The operator's console of a laser cutter stands on an upright beside the bed and doesn't touch the floor. Design the horizontal member that carries the upright.

Datum: the outer face of a steel flange on the bed, with heights from the floor. The flange is 140 mm wide, reaches from z = 53 to 178 and has a 50 mm cable hole at z = 93, midway across. The upright is a 70 mm square steel tube with 3 mm walls. Its axis stands 376 mm out from the flange, and it rises from your member's axis. Two cables, 8 and 5 mm thick, must pass hidden from the flange into the upright.

Console and upright weigh about 180 N. Someone may push the monitor with 200 N in any direction, 1,242 mm above the cable hole. Your part should add no more than 2 mm to the monitor's movement. The bed's side panels end at z = 140, and the floor must stay free for sweeping. 300 a year.

Stiffness and a hidden cable way both call for a closed section. I choose S235 square tube, 70 x 70 x 3, sawn at 45° to meet the upright in a mitre. The two bores then join round the corner, and the weld runs round equal sections.

Along its axis the arm is 376 mm long: 411 mm on the lower side and 341 mm on the upper. It lies between z = 58 and 128, 12 mm below the side panels and clear of the floor.

The push and the weight together give 200 x 1.242 + 180 x 0.376 = 316 N m at the flange. With a section modulus of about 16,700 mm³ that is 19 MPa. Bending of the arm moves the monitor by about 0.9 mm under the push. A sideways push twists the tube and moves the monitor by about 1.6 mm, within the 2 mm allowed, with a shear stress of only 9 MPa. The square end is welded to the flange.

The part in build123d (millimetres):

```python
"""Console arm.

The origin lies where the arm's axis meets the upright's, 93 above the floor; z runs along the arm to the flange's face, and x points up.
"""

from functools import cache
from build123d import *

GIRDER_X = 935
TOP_GIRDER = (150, 150, 10)
OUTSIDE_X = GIRDER_X + TOP_GIRDER[0] / 2
CONSOLE_X = 1410
CONSOLE_TUBE = (70, 70, 3)
CONSOLE_PAD = 12
CONSOLE_FLANGE = 12
ARM_X = OUTSIDE_X + CONSOLE_PAD + CONSOLE_FLANGE
CUT = Mode.SUBTRACT


def mitred_tube(length):
    with BuildPart() as part:
        with BuildSketch(Plane.XY.offset(length)):
            RectangleRounded(*CONSOLE_TUBE[:2], 1.5 * CONSOLE_TUBE[2])
            offset(amount=-CONSOLE_TUBE[2], mode=CUT)
        extrude(amount=-length - CONSOLE_TUBE[0])
        split(bisect_by=Plane((0, 0, 0), z_dir=(-1, 0, 1)))
    return part.part


@cache
def make_console_arm():
    return mitred_tube(CONSOLE_X - ARM_X)


result = make_console_arm()
```
